Here is the rotating forearm of a 235 kg robot. It carries the wrist at its front and turns in two taper roller bearings. Count from the wrist joint, going back.

- 0: the wrist, with a 149.9 mm spigot 5 mm high, twelve M12 screws on a 196 mm circle put in from behind, and a 10 mm locating pin on the same circle, midway between two screws, that stands out 7 mm.
- 403 to 417 mm: lip seal, 160 mm bore.
- 419.5 to 451.5 mm: front bearing, 140 mm bore.
- 762.5 to 787.5 mm: rear bearing, 110 mm bore. Its inner ring must slide to be set.
- 791.5 mm: the drive gear, centred on the same 110 mm, with eleven M10 and a 10 mm dowel on an 86 mm circle.

Bending at the front bearing reaches 4.5 kN m, and torque 2,400 N m. Cables in a 55 mm liner pass through the rear. They are clamped inside at 117 mm with two M6 screws 39 mm apart, put in from outside into the tapped clamp, and must be reachable by hand behind that. A zeroing gauge needs an 8 mm hole near the clamp. 1,500 a year.

A hollow shape with a flange, a taper and thick journals is a casting: ductile iron, sand cast over one core. The three journals are then ground in one holding, so seal and bearings run true to each other.

Outside, the tube grows from 166 mm behind the wrist flange to 196 mm before the seal, with walls of about 12 mm. At 166 mm the M12 heads clear it by 6 mm, but they clear the low 176 mm step at the inner edge of their turned face by only 1 mm. The flange is 20 mm thick.

At the front bearing the section is 140 mm outside and about 111 mm inside, so 4.5 kN m gives 28 MPa. The highest stress lies just behind, at 492 mm, where the tube has narrowed to 110 mm outside and 80 mm inside: the 3.75 kN m left there gives 40 MPa. Both are low for ductile iron. The front seat is 0.04 mm tight. The rear one is 109.98 mm, so that its ring slides as the gear draws it up. The bore narrows to 80 mm and then to 58 mm at the gear, which leaves metal for the M10 threads and room for the liner.

A window of 126 × 62 mm, centred 237 mm back, lets a hand in. One thick pad takes the clamp inside and the gauge hole outside.

The model, in CadQuery:

```python
"""Arm tube. x runs back along its axis, and the wrist joint lies at x = -662.5."""

import math
import cadquery as cq

PRESS = 0.02
RING_PRESS = 0.04  # the large bearing rings, on ground or honed seats
DOWEL, DOWEL_PROUD = (10, 20), 7  # diameter and length, and how far it stands out of the wrist, which it clocks; it is captive between the bottoms of its two holes
SPOT_FACE = (13, 1.5)
FRONT_BEARING, REAR_BEARING = (140, 190, 32), (110, 150, 25)
TUBE_SEAL = (160, 190, 13)
NOSE_X = -260
WRIST_JOINT, WRIST_R = -662.5, 111
TUBE_END = 129
TUBE = ((0, WRIST_JOINT), (WRIST_R, WRIST_JOINT), (WRIST_R, WRIST_JOINT + 23), (83, WRIST_JOINT + 25, 3), (86, -465, 900), (98, NOSE_X - 4, 3), (83, NOSE_X - 3), (83, NOSE_X + 19), (73, NOSE_X + 21), (73, NOSE_X + 49), (55, -175, 20), (54, 90), (58, 96), (58, TUBE_END), (0, TUBE_END))
TUBE_ROOM = ((0, -730), (70, -730), (73, -465, 800), (84, -290, 10), (56, -250, 20), (54, -215, 20), (40, -175, 20), (40, 70, 20), (29, 90, 10), (29, 200), (0, 200))
TUBE_WINDOW, TUBE_PAD = (-425, 126, 62), (-545, 62, -89)  # x, length and height; x, size and face
WRIST_BOLT_R, WRIST_DOWEL_ANGLE = 98, 15
CLAMP_BORE = 17


def polar(radius, angle):
    return radius * math.cos(math.radians(angle)), radius * math.sin(math.radians(angle))


def spin(profile):
    """Revolves corners (radius, x) or (radius, x, rounding) about the x axis."""
    corners = [cq.Vector(p[1], p[0], 0) for p in profile]
    path = cq.Workplane("XZ").moveTo(corners[0].x, corners[0].y)
    for k in range(1, len(profile)):
        corner = corners[k]
        if len(profile[k]) > 2:
            radius = profile[k][2]
            back = (corners[k - 1] - corner).normalized()
            on = (corners[k + 1] - corner).normalized()
            half = back.getAngle(on) / 2
            start = corner + back * (radius / math.tan(half))
            middle = corner + (back + on).normalized() * (radius / math.sin(half) - radius)
            end = corner + on * (radius / math.tan(half))
            path = path.lineTo(start.x, start.y).threePointArc((middle.x, middle.y), (end.x, end.y))
        else:
            path = path.lineTo(corner.x, corner.y)
    return path.close().revolve(360, (0, 0, 0), (1, 0, 0))


def turn(points):
    """A turning cut from corners (x, radius)."""
    return cq.Workplane("XY").polyline(points).close().revolve(360, (0, 0, 0), (1, 0, 0))


def panel(size, radius):
    return cq.Sketch().rect(*size).vertices().fillet(radius)


def drill(plane, points, profile):
    """Holes from a half section (radius, height), with their mouths on the plane."""
    hole = cq.Workplane("XZ").polyline(profile).close().revolve(360, (0, 0, 0), (0, 1, 0)).val()
    return cq.Workplane(plane).pushPoints(points).eachpoint(lambda loc: hole.moved(loc), useLocalCoordinates=True)


def reamed(d, depth):
    return [(0, -depth - 0.3 * (d - 0.2)), (d / 2, -depth), (d / 2, 1), (0, 1)]


# skin
pad_x, pad_size, pad_face = TUBE_PAD
pad = (
    cq.Workplane("XZ", origin=(pad_x, -70, 0))
    .placeSketch(panel((pad_size + 8, pad_size + 8), 12))
    .extrude(-70 - pad_face, taper=10)
)
arm = spin(TUBE).union(pad)

# rooms
boss = cq.Workplane("XZ", origin=(pad_x, -62, 0)).placeSketch(panel((44, 70), 8)).extrude(20)
window_x, length, height = TUBE_WINDOW
window = cq.Workplane("XZ", origin=(window_x, -40, 0)).slot2D(length, height).extrude(80)
arm = arm.cut(spin(TUBE_ROOM).cut(boss).union(window))

# wrist pilot and bolt face
pilot = WRIST_JOINT + 6
arm = arm.cut(turn([(pilot, 0), (pilot, 75), (pilot - 5, 75), (pilot - 6.5, 76.5), (pilot - 6.5, 0)]))
arm = arm.cut(cq.Workplane("YZ", origin=(WRIST_JOINT + 20, 0, 0)).circle(120).circle(88).extrude(8.5))

# journals
rear_r = (REAR_BEARING[0] - PRESS) / 2  # this cone slides as the wheel draws it up
arm = arm.cut(turn([(90, rear_r), (128, rear_r), (129.5, rear_r - 1.5), (129.5, 65), (90, 65)]))
front_x = NOSE_X + 49 - FRONT_BEARING[2]
front_r = (FRONT_BEARING[0] + RING_PRESS) / 2
arm = arm.cut(cq.Workplane("YZ", origin=(front_x, 0, 0)).circle(90).circle(front_r).extrude(42.5))
seal_x, seal_r = NOSE_X - 2, TUBE_SEAL[0] / 2
arm = arm.cut(
    turn([(seal_x, seal_r), (seal_x + 17.5, seal_r), (seal_x + 19.75, seal_r - 2.25), (seal_x + 19.75, 90), (seal_x, 90)])
)

# wrist bolts and dowel
arm = arm.cut(
    cq.Workplane("YZ", origin=(WRIST_JOINT, 0, 0)).polarArray(WRIST_BOLT_R, 0, 360, 12).circle(13.5 / 2).extrude(21)
)
wrist_face = cq.Plane(origin=(WRIST_JOINT, 0, 0), xDir=(0, 1, 0), normal=(-1, 0, 0))
arm = arm.cut(drill(wrist_face, [polar(WRIST_BOLT_R, -WRIST_DOWEL_ANGLE)], reamed(DOWEL[0], DOWEL_PROUD)))

# zero hole
pad_plane = cq.Plane(origin=(pad_x, pad_face, 0), xDir=(1, 0, 0), normal=(0, -1, 0))
arm = arm.cut(drill(pad_plane, [(0, 0)], reamed(8, 12)))

# end screws, M10, and dowel
end_plane = cq.Plane(origin=(TUBE_END, 0, 0), xDir=(0, 1, 0), normal=(1, 0, 0))
end_ring = [polar(43, 30 * k) for k in range(12)]
tapped = [(0, -29.05), (4.25, -26.5), (4.25, -22), (5, -22), (5, 1), (0, 1)]
arm = arm.cut(drill(end_plane, end_ring[1:], tapped))
arm = arm.cut(drill(end_plane, end_ring[:1], reamed(10, 16)))

# clamp holes
clamp_z = CLAMP_BORE / 2 + 11
arm = (
    arm.copyWorkplane(cq.Workplane(pad_plane))
    .pushPoints([(0, -clamp_z), (0, clamp_z)])
    .cboreHole(6.6, SPOT_FACE[0], SPOT_FACE[1], 28)
)

result = arm
```
